Between the lowest and the top stage of a diffusion pump's jet stack goes a stage that forms the outer lip of the ring jet below it and the inner lip of the one above, each with a gap of 1 to 2 mm. From the top face of the lower stage as datum, that stage's neck is 100 mm across and flares at 45° to 112 mm between 20.7 and 26.7 mm down, with the corner rounded to a radius of 4.8 mm; the stage above rests 64 mm up, with a socket of 66.7 mm bore, 8 mm deep, and a skirt that widens to 88.7 mm at 38 mm below its seat. A 40 mm chimney runs through the middle, a spring presses the stack together with 28 N in silicone oil vapour at about 220 °C, and the stage comes out through a 127 mm bore for cleaning; 300 a year are wanted, from tools of at most €3,000 each.

One spun shell makes both lips, so each jet gap depends on two shells and no adjustment. The sheet is 3003 aluminium, 1.2 mm thick, which spins easily and conducts heat up the stack; bends have an inside radius of two or three thicknesses.

The lower end is a socket of 100.7 mm bore, 8 mm deep. It centres on the 100 mm neck with 0.35 mm of play, and a flat ledge above it sets the height. Below the socket the skirt opens by 11 mm a side in 30 mm of height. It passes the lower stage's shoulder at about 1.5 mm, then the space widens, so the vapour expands downward and outward. The lip is 125 mm outside and clears the 127 mm bore.

The upper end is a 66 mm neck that flares to 78 mm, which gives the jet above the same 1.5 mm. Twelve 8 mm ports have 603 mm² against about 380 mm² in that gap, so they do not throttle it. The 45.6 mm opening in the top leaves 2.8 mm round the chimney.

The model, in CadQuery:

```python
"""Jet middle, drawn head first: z points down the pump from the underside of its top, 62.8 mm above the lower stage's top face."""

import math

import cadquery as cq

JET_T, JET_BLEND, JET_PLAY, JET_STEP = 1.2, 3.6, 0.35, 6
JET_NECKS, JET_TOPS, JET_PORTS = (50, 33, 15.7), (302, 366, 430), (16, 12, 6)  # from the lowest stage up: radius of the neck, height of the top face, number of ports
PORT_D = 8
PORT_DOWN = 14


def mandrel(points, blend):
    """The ends of the lines between the blends, each with the direction of its line."""
    points = [cq.Vector(*p) for p in points]
    ways = [(b - a).normalized() for a, b in zip(points, points[1:])]
    ends = [(points[0], ways[0])]
    for corner, before, after in zip(points[1:], ways, ways[1:]):
        setback = blend * math.tan(before.getAngle(after) / 2)
        ends += [(corner - before * setback, before), (corner + after * setback, after)]
    return ends + [(points[-1], ways[-1])]


def trace(profile, path):
    """Lines joined by tangent arcs, from the first point of the path to its last."""
    for line_end, arc_end in zip(path[1::2], path[2::2]):
        profile = profile.lineTo(line_end.x, line_end.y).tangentArcPoint(arc_end, relative=False)
    return profile.lineTo(path[-1].x, path[-1].y)


def spun(inside, t):
    inner = [p for p, way in inside]
    outer = [p + cq.Vector(way.y, -way.x) * t for p, way in inside]
    profile = trace(cq.Workplane("XZ").moveTo(inner[0].x, inner[0].y), inner)
    profile = trace(profile.lineTo(outer[-1].x, outer[-1].y), outer[::-1])
    return profile.close().revolve(360, (0, 0), (0, 1))


def jet_head(stage):
    """The ported neck, and the shoulder that is the inner lip of the ring nozzle."""
    r = JET_NECKS[stage] - JET_T
    return [(r - 9, 0), (r, 0), (r, 20), (r + JET_STEP, 26)]


def jet_skirt(stage, z):
    """The socket over a stage's neck, and the skirt that is the outer lip of its nozzle."""
    r = JET_NECKS[stage] + JET_PLAY
    return [(r, z), (r, z + 8), (r + JET_STEP + 5, z + 38)]


MIDDLE_H = JET_TOPS[1] - JET_T - JET_TOPS[0]
MIDDLE_R = JET_NECKS[1] + JET_STEP - JET_T
JET_MIDDLE = mandrel(jet_head(1) + [(MIDDLE_R, MIDDLE_H)] + jet_skirt(0, MIDDLE_H), JET_BLEND)

port = cq.Workplane("YZ", origin=(0, 0, PORT_DOWN)).circle(PORT_D / 2).extrude(4, both=True).val()
ports = (
    cq.Workplane("XY")
    .polarArray(JET_NECKS[1], 180 / JET_PORTS[1], 360, JET_PORTS[1])
    .eachpoint(lambda loc: port.moved(loc))
)

result = spun(JET_MIDDLE, JET_T).cut(ports)
```
